- Drives the work in a wood copy lathe, in both directions, at 500 to 2800 rev/min.
- Datum: x = 0 at the head column's wall; x points to the work.
- Bearings: 6208 (bore 40) from x -19 to -1; 6206 (bore 30) from x -260 to -244.
- Pulley: bore 28, x -333 to -277, key 8 × 7 × 40. A spacer fills the gap to the rear bearing. Behind the pulley sit an MB5 tab washer, its tongue 5 wide, and a KM5 lock nut.
- Customers' tooling: M33 × 3.5 nose ending at x 70, seat face at x 40, Morse 2 socket in the nose.
- Set screws in screwed-on tooling press at x 46.8 to stop it unscrewing in reverse.
- A drawbar from the rear, body 15.9, neck 12, end M10, pulls on the Morse shank. Its shoulder sits at x -30.
- An 8 mm lock pin enters at x 14; a 46 mm spanner must also hold.
- Torque 7.5 N m × 146 / 52 = 21 N m. End thrust up to 1500 N.
- 300 a year.

Tooling, bearings and drive all have to run true to one axis, so the spindle is one piece of C45, 414 mm long. It is turned and gun-drilled from both ends. Bearing seats and Morse socket are then ground in one holding.

A 50 mm collar starts at x -1 and takes the end thrust against the front bearing's inner ring: 1500 N on 707 mm² is 2.1 MPa. A circlip groove behind that bearing holds the spindle the other way. At the rear, an M25 × 1.5 thread lets one nut clamp pulley, spacer and bearing ring against a 38 mm shoulder.

Behind the nose thread lies a neck, 28 mm in diameter and 10 long. The set screws bear there and cannot bruise the thread.

The bore is 14 mm in front and 16.5 behind, and the step at x -30 is the drawbar's seat. The collar carries four 8.2 mm lock holes and two spanner flats.

The model, in CadQuery:

```python
"""Spindle. It is built along z: z here is the brief's x, with the same zero."""

from math import radians, tan
import cadquery as cq

NOSE_D = 33
NOSE_SEAT = 40
NOSE_END = 70
NOSE_NECK_D = 28
NOSE_NECK_L = 10
MORSE_D, MORSE_TAPER, MORSE_L = 17.78, 0.05, 64  # Morse 2, DIN 228
SPINDLE_BORE = 14
REAR_BORE = 16.5
BORE_STEP_X = -30
SPINDLE_FLATS = 46
FLATS_L = 12
BORE_STEP_ANGLE = 118
FRONT_BEARING_X = -19
REAR_BEARING_X = -260
LOCK_X = 14
PULLEY_X = -333
PULLEY_STEP = 14
SPINDLE_STEPS = (66.5, 84, 117, 146)
PULLEY_L = PULLEY_STEP * len(SPINDLE_STEPS)
PULLEY_BORE = 28
PULLEY_KEY = (8, 40)
KEY_DEPTH = 4  # DIN 6885, in shaft
SPINDLE_END = PULLEY_X - 11
TAB_SLOT_W = 5.5
TAB_SLOT_FLOOR = 10.3


def turned(points):
    """Revolves corners (r, z) about z."""
    return cq.Workplane("XZ").polyline(points).close().revolve(360, (0, 0, 0), (0, 1, 0))


def steps(start, *lands, lead=0.5):
    """The corners of a stepped shaft: each land is (diameter, z of its end); both ends are chamfered."""
    points, z = [], start
    for d, end in lands:
        points += [(d / 2, z), (d / 2, end)]
        z = end
    (r0, z0), (r1, z1) = points[0], points[-1]
    return [(r0 - lead, z0), (r0, z0 + lead), *points[1:-1], (r1, z1 - lead), (r1 - lead, z1), (0, z1), (0, z0)]


spindle = turned(steps(
    SPINDLE_END,
    (25, PULLEY_X + 1),
    (22.8, PULLEY_X + 4),
    (PULLEY_BORE - 0.02, REAR_BEARING_X - 2),
    (30.01, REAR_BEARING_X + 16),
    (38, FRONT_BEARING_X - 6),
    (39.4, FRONT_BEARING_X - 1.85),
    (37.5, FRONT_BEARING_X),
    (40.01, FRONT_BEARING_X + 18),
    (50, NOSE_SEAT),
    (NOSE_NECK_D, NOSE_SEAT + NOSE_NECK_L),
    (NOSE_D, NOSE_END),
    lead=1.5,
))

bore = (
    cq.Workplane("XY", origin=(0, 0, BORE_STEP_X))
    .circle(SPINDLE_BORE / 2)
    .extrude(NOSE_END - BORE_STEP_X)
)
spindle = spindle.cut(bore)

# A hole about z that ends in its drill's point.
point = REAR_BORE / 2 / tan(radians(BORE_STEP_ANGLE / 2))
rear_bore = turned([
    (0, SPINDLE_END),
    (REAR_BORE / 2, SPINDLE_END),
    (REAR_BORE / 2, BORE_STEP_X),
    (0, BORE_STEP_X + point),
])
spindle = spindle.cut(rear_bore)

depth = MORSE_L + 3
morse_socket = turned([
    (0, NOSE_END),
    (MORSE_D / 2, NOSE_END),
    ((MORSE_D - MORSE_TAPER * depth) / 2, NOSE_END - depth),
    (0, NOSE_END - depth),
])
spindle = spindle.cut(morse_socket)

key_width, key_length = PULLEY_KEY
key_seat = (
    cq.Workplane("YZ", origin=(PULLEY_BORE / 2 - KEY_DEPTH, 0, PULLEY_X + PULLEY_L / 2))
    .slot2D(key_length, key_width, 90)
    .extrude(PULLEY_BORE / 2 + KEY_DEPTH)
)
spindle = spindle.cut(key_seat)

tab_slot = (
    cq.Workplane("YZ", origin=(TAB_SLOT_FLOOR, 0, (SPINDLE_END + PULLEY_X) / 2))
    .slot2D(PULLEY_X - SPINDLE_END + TAB_SLOT_W, TAB_SLOT_W, 90)
    .extrude(25 - TAB_SLOT_FLOOR)
)
spindle = spindle.cut(tab_slot)

lock_hole = cq.Workplane("YZ", origin=(17, 0, LOCK_X)).circle(8.2 / 2).extrude(10)
for angle in (0, 90, 180, 270):  # for the lock pin
    spindle = spindle.cut(lock_hole.rotate((0, 0, 0), (0, 0, 1), angle))

# spanner flats
flat_x = (SPINDLE_FLATS / 2 + 30) / 2
flats = (
    cq.Workplane("XY", origin=(0, 0, NOSE_SEAT - FLATS_L))
    .pushPoints([(-flat_x, 0), (flat_x, 0)])
    .rect(30 - SPINDLE_FLATS / 2, 40)
    .extrude(FLATS_L)
)
result = spindle.cut(flats)
```
